Four of these hold a servo motor together by clamping its steel stator between two aluminium castings. Measured from the seat in the rear casting, the bolt runs through 43.5 mm of aluminium and 70 mm of steel, in 4.5 mm holes, to an M4 x 0.7 thread tapped 7.8 mm deep in the front casting.

Its head goes down a 7.3 mm bore, 9.5 mm deep, which is then filled with sealant. Each bolt must keep about 2.5 kN of clamping while the motor warms by 70 °C. The line drives them from the rear, 160,000 a year.

No M4 screw of ISO 4762 is this long, and the volume pays for heading our own. The bolt is 120 mm under the head, which puts 6.5 mm of thread into the aluminium, about 1.6 diameters, without touching bottom.

A long thin shank helps here. At 3.55 mm, the blank size for rolling the thread, it stretches about 0.14 mm under 2.5 kN. Warming by 70 °C makes the aluminium outgrow the steel by only 0.03 mm, so the clamping rises by about a fifth and does not fade. The thread's stress is 2,500 / 8.78 = 285 MPa, low for 23MnB4 hardened to class 10.9.

Only the last 12 mm is threaded. The head is 7 mm across and 4 mm high, nearly filling its bore to spread the load on the casting, with a 3 mm hexagon socket because no wrench fits round it.

The part in CadQuery (millimetres):

```python
"""Tie bolt. Three times as long as the longest M4 of ISO 4762."""

import math

import cadquery as cq

TIE_LENGTH = 120
TIE_SHANK_D, TIE_THREAD_L, TIE_HEAD, TIE_SOCKET = 3.55, 12, (7, 4), (3, 2.2)  # rolled thread, ISO 4762 head

(head_d, head_h), (across, deep), r = TIE_HEAD, TIE_SOCKET, TIE_SHANK_D / 2

bolt = (
    cq.Workplane("XZ")
    .moveTo(0, -TIE_LENGTH)
    .lineTo(1.5, -TIE_LENGTH)
    .lineTo(2, 0.5 - TIE_LENGTH)
    .lineTo(2, TIE_THREAD_L - TIE_LENGTH)
    .lineTo(r, TIE_THREAD_L - TIE_LENGTH)
    .lineTo(r, -0.2)
    .tangentArcPoint((0.2, 0.2))
    .lineTo(head_d / 2 - 0.2, 0)
    .tangentArcPoint((0.2, 0.2))
    .lineTo(head_d / 2, head_h - 0.4)
    .tangentArcPoint((-0.4, 0.4))
    .lineTo(0, head_h)
    .close()
    .revolve(360, (0, 0), (0, 1))
)

corner = across / 2 / math.cos(math.pi / 6)
socket = (
    cq.Workplane("XY")
    .workplane(offset=head_h)
    .polyline([(corner * math.cos(i * math.pi / 3), corner * math.sin(i * math.pi / 3)) for i in range(6)])
    .close()
    .extrude(-deep)
)

result = bolt.cut(socket)
```
